Six links in each robot gripper keep its fingers parallel, which makes 6,000 a year. Each joins two brass journals of 4.95 mm, 34 mm apart, and swings through 56° between end faces that leave 3.2 mm below the palm and 3.4 mm above it. Force acts only along the link, up to 60 N in push or pull. Space is tight sideways: two of these links pivot 11 mm apart, and with the jaws shut the eye of one link comes beside the middle of the next, with 10.5 mm between its centre and that link's centre line. The gripper works indoors and should stay light.

Pivots 11 mm apart limit the eyes: at 10 mm across they pass each other with 1 mm to spare and still have 2.5 mm of wall round a 5 mm bore. The shank between them can be slimmer. At 4 mm it clears the next link's eye by 3.5 mm, and 60 N on 4 x 3 mm is only 5 MPa.

Sheet of 3 mm fits both gaps with play. I use 5052-H32 aluminium, laser cut. The bores are drilled and reamed in a jig, because equal centres keep the jaws parallel and a laser-cut hole is too rough to run on brass. The 0.05 mm of clearance lets the link turn freely. One face of each bore has a 0.3 mm lead-in, and 1.5 mm fillets join the shank to the eyes.

The model, in OpenSCAD:

```openscad
// Gripper link.

$fn = 96;

plate = 3;
lead_in = 0.3;  // chamfer on one face of each bore
link_l = 34;
eye_d = 10;
eye_bore = 5;
shank_w = 4;
fillet_r = 1.5;  // where the shank meets the eyes
eps = 0.01;

module outline() {
    offset(r = -fillet_r) offset(delta = fillet_r) {
        for (x = [0, link_l])
            translate([x, 0]) circle(d = eye_d);
        translate([0, -shank_w / 2]) square([link_l, shank_w]);
    }
}

module bore() {
    translate([0, 0, -eps])
        cylinder(d = eye_bore, h = plate + 2 * eps);
    translate([0, 0, plate - lead_in])
        cylinder(r1 = eye_bore / 2, r2 = eye_bore / 2 + lead_in + eps, h = lead_in + eps);
}

difference() {
    linear_extrude(plate) outline();
    for (x = [0, link_l])
        translate([x, 0, 0]) bore();
}
```
